A servo rotor carries three rows of eight arc magnets, bonded to a steel core 51 in diameter. Your part goes between two rows. It must space the magnets evenly in both, and turn one row by 5° against the other, so that the assembler needs no jig.

- Magnets: 3.5 thick, 29.1 long, each spanning 40° of its 45° pitch.
- The three rows and two of these parts share 90 mm along the shaft.
- A cord band, 58 inside, is wound over everything afterwards; nothing may reach into it.

It turns at 3000 rpm and up to 120 °C, in a changing magnetic field that would heat a conductor. The adhesive carries the torque. 40,000 a year.

The part is a locating ring that must not conduct, so it is moulded in glass-filled PBT, which keeps its shape at 120 °C.

Three magnet rows take 87.3 of the 90 mm, which leaves 1.35 for each ring. The ring is 1.2 mm thick. Eight teeth, 3 mm high, stand on each face. The gap between two magnets is 2.23 mm at the core, and the teeth are 2.1 wide there, so each magnet is placed within about 0.1 mm. The upper teeth are turned by 5° against the lower ones; that builds in the step. They taper by 4°, which leads the magnets in and frees the part from its mould.

The bore is 51.1 mm, to slide over the core. The outside is 57.8 mm, 0.1 mm below the magnets' crowns, so the ring stays inside the band. A flat 0.5 mm deep on the rim keeps the gate's stub inside that circle.

The model, in CadQuery:

```python
"""Magnet comb. Lies between two rows of magnets; its teeth space each row, and step the one against the other."""

import cadquery as cq

POLES = 8
GATE_FLAT = 0.5  # on the rim of a moulded ring, so that the gate's stub stays inside its circle
CORE_D = 51
MAGNET_T = 3.5
SKEW = 5
COMB_D, COMB_T, COMB_TOOTH_W, COMB_TOOTH_H = CORE_D + 2 * MAGNET_T - 0.2, 1.2, 2.1, 3

inner, outer = CORE_D / 2 + 0.05, COMB_D / 2
comb = cq.Workplane("XY").circle(outer).circle(inner).extrude(COMB_T)
comb = comb.cut(
    cq.Workplane("XY", origin=(outer - GATE_FLAT, -outer, 0)).box(GATE_FLAT, 2 * outer, COMB_T, centered=False)
)
for z, angle, height in ((0, 0, -COMB_TOOTH_H), (COMB_T, SKEW, COMB_TOOTH_H)):
    teeth = (
        cq.Workplane("XY", origin=(0, 0, z))
        .polarArray((inner + outer) / 2, 180 / POLES + angle, 360, POLES)
        .rect(outer - inner - 0.2, COMB_TOOTH_W)
        .extrude(height, taper=4)
    )
    comb = comb.union(teeth)

result = comb
```
